The toothed ring described here is the driven half of a worm gear set running in oil. It is pressed onto an iron hub.

- Hub seat: 85.09 mm in diameter, 26 mm long, half ground and half knurled, ending at a collar of 92 mm.
- Worm: hardened steel, one right-hand start, axis 75 mm from the ring's axis and at right angles to it, over the middle of the seat. Lead 12.675 mm; straight 20° flanks in the axial section; radii 10.3 mm at the root, 15.3 mm at the pitch line and 19.3 mm at the tip.
- Ratio 30:1.
- Output torque 233 N m in either direction, worm at 1,400 rpm, sliding at about 2 m/s.
- Play between the teeth: 0.08 to 0.15 mm.
- The housing opening passes 135 mm.
- 20,000 a year.

Steady sliding against hard steel calls for a tin bronze that can bed in, so the ring is CuSn12, turned from centrifugally cast tube.

Thirty gaps are hobbed to the exact surface that the worm sweeps, with a hob made as the worm's slightly larger twin, and stay as cut, since polishing grit would lodge in the bronze and wear the worm. They wrap the worm over the full 26 mm, which spreads the 3,850 N tooth force. The gaps are 0.13 mm wider than the thread, and the flanks ease off by 0.01 mm toward the faces so that a slight tilt does not load a tooth's edge.

The outside is 129 mm, which passes the opening with 3 mm all round. A throat of 11.3 mm radius about the worm's axis keeps the crests 1 mm off the worm's root, and the gaps go 1 mm deeper than its tip. At mid-width 12.2 mm of bronze remains under the gaps to hold the press fit. The bore is a plain 85 mm with 1 mm chamfers to start it on the seat.

The part in build123d (millimetres):

```python
"""Wheel rim."""

from math import atan, cos, degrees, hypot, pi, radians, sin, sqrt, tan
from build123d import *

CUT = Mode.SUBTRACT
LEAD_IN = 1
CENTRES, MODULE, TEETH, PRESSURE, LEAD_ANGLE, BACKLASH, CROWNING = 75, 4, 30, 20, 7.5, 0.13, 0.01
LEAD, WORM_R = pi * MODULE / cos(radians(LEAD_ANGLE)), MODULE / sin(radians(LEAD_ANGLE)) / 2
WHEEL_R, TIP_R, ROOT_R = TEETH * LEAD / (2 * pi), WORM_R + MODULE, WORM_R - 1.25 * MODULE
HOLLOW_R = TIP_R + MODULE / 4
RIM_R = 64.5
RIM_HALF = 13
RIM_BORE = 85
THROAT_R = WORM_R - MODULE


def worm_trace(z):
    """From tip to root, the flank that the worm rolls out of the wheel at z from its middle plane, with backlash and clearance."""
    tip, root, slope, points = sqrt((TIP_R + 0.3) ** 2 - z**2), sqrt(HOLLOW_R**2 - z**2), tan(radians(PRESSURE)), []
    play = BACKLASH / 2 + CROWNING * (z / RIM_HALF) ** 2
    for depth, share, rounding in [*((ROOT_R + (tip - ROOT_R) * k / 5, 1, 0) for k in range(6)), (tip, 0.6, 0), (root, 0, 0.8)]:
        r = hypot(depth, z)
        flank = LEAD / 4 + play - (r - WORM_R) * slope - rounding + LEAD * atan(z / depth) / (2 * pi)
        contact = share * (depth + WHEEL_R - CENTRES) / (slope * depth / r + LEAD * z / (2 * pi * r**2))
        points.append(Vector(CENTRES - depth, contact).rotate(Axis.Z, degrees((flank - contact) / WHEEL_R)))
    return points


# The teeth wrap the worm from face to face
# Pressed onto the hub's knurl up to its collar, not cast onto it
with BuildPart() as gap:
    for z in range(-RIM_HALF - 1, RIM_HALF + 2, 2):
        with BuildSketch(Plane.XY.offset(z)):
            with BuildLine():
                left, right = Spline(worm_trace(z)), Spline([(p.X, -p.Y) for p in worm_trace(-z)])
                Line(left @ 0, right @ 0)
                Line(left @ 1, right @ 1)
            make_face()
    loft()
with BuildPart() as part:
    with BuildSketch(Plane.XZ) as blank:
        with Locations((RIM_BORE / 2, 0)):
            Rectangle(RIM_R - RIM_BORE / 2, 2 * RIM_HALF, align=(Align.MIN, Align.CENTER))
        chamfer(blank.vertices(), LEAD_IN)
        with Locations((CENTRES, 0)):
            Circle(THROAT_R, mode=CUT)
    revolve()
    with PolarLocations(0, TEETH, 180 / TEETH):
        add(gap.part, mode=CUT)

result = part.part
```
